When a robot's waist overruns, a slider runs along a guide rod and squeezes a rubber spring against one of two ears. This is the brief for the rod.

The ears are 40 mm thick with 50.2 mm bores, and their inner faces are 700 mm apart. The slider has two PTFE-lined bushes of 50 mm bore, 218 mm apart between their middles. In the worst stop it stands 158 mm off the middle, and the push on its arm tips it with 8.6 kN m, which the bushes pass to the rod as a couple. Normally the slider just trails to and fro once per swing.

The rod lies in the open, in cement and feed dust. It must come out endways so that the springs can be changed, and must not pull the ears together. We need 150 a year.

Bending decides the material. The bushes press with 39 kN each, in opposite directions. Between supports 740 mm apart the ears answer with 8.6 / 0.74 = 11.6 kN, and the moment at the inner bush is 11.6 x 0.419 = 4.9 kN m. On a 50 mm bar that is about 400 MPa, too much for plain carbon steel, so I use 42CrMo4.

Bar that is bought hard-chromed and ground already has the diameter that the bushes want, so the shop only saws it, faces and chamfers the ends, and taps an M10 hole in each. The chrome protects the running surface from rust and grit; plated on afterwards, 0.02 mm of it would make the rod 0.04 mm too thick.

The rod is 783 mm long, 3 mm more than over the ears. On a rod of 779 mm, 1 mm less than over the ears, the end washers would bear on the ears' outer faces, and their screws would draw the ears inward, by up to 1 mm. Here the washers tighten on the rod's own ends and still hold it, with 3 mm of end play that also covers the ears' tolerances. With one washer off, the plain rod slides out through its bore.

CAD program (CadQuery, mm):

```python
"""Stop rod."""

import math
import cadquery as cq

PITCH = {3: 0.5, 4: 0.7, 5: 0.8, 6: 1, 8: 1.25, 10: 1.5, 12: 1.75, 16: 2, 20: 2.5}
STOP_EAR_T = 40
STOP_SLIDER = (55, 108, 110, 60)  # behind and ahead of the rod, height, width
STOP_BUSH = (50, 55, 40)
STOP_TRAVEL = 80
STOP_BUFFER = (110, 240)  # d, length
STOP_SPAN = STOP_SLIDER[3] + 2 * (STOP_TRAVEL + STOP_BUFFER[1])  # between the ears
STOP_ROD_END = STOP_SPAN / 2 + STOP_EAR_T + 1.5  # its washers tighten on its own ends, and leave 3 of end play over the ears


def tap_drill(d):
    return round(d - PITCH[d] + 0.01, 1)


def tapped_hole(d, depth, point=140):
    """The room that a tapped hole takes, with its mouth on z = 0; point is the drill's angle."""
    r, core = d / 2, tap_drill(d) / 2
    drill_depth = depth + 3 * PITCH[d]  # how deep the full diameter of the drill goes
    tip = drill_depth + core / math.tan(math.radians(point / 2))
    return (
        cq.Workplane("XZ")
        .polyline([(0, 0), (r, 0), (r, -depth), (core, -depth), (core, -drill_depth), (0, -tip)])
        .close()
        .revolve(360, (0, 0, 0), (0, 1, 0))
    )


hole = tapped_hole(10, 22).translate((0, 0, STOP_ROD_END))

rod = (
    cq.Workplane("XY")
    .circle(STOP_BUSH[0] / 2)
    .extrude(STOP_ROD_END, both=True)
    .faces("|Z")
    .edges()
    .chamfer(2)
    .cut(hole)
    .cut(hole.mirror("XY"))
)

result = rod
```
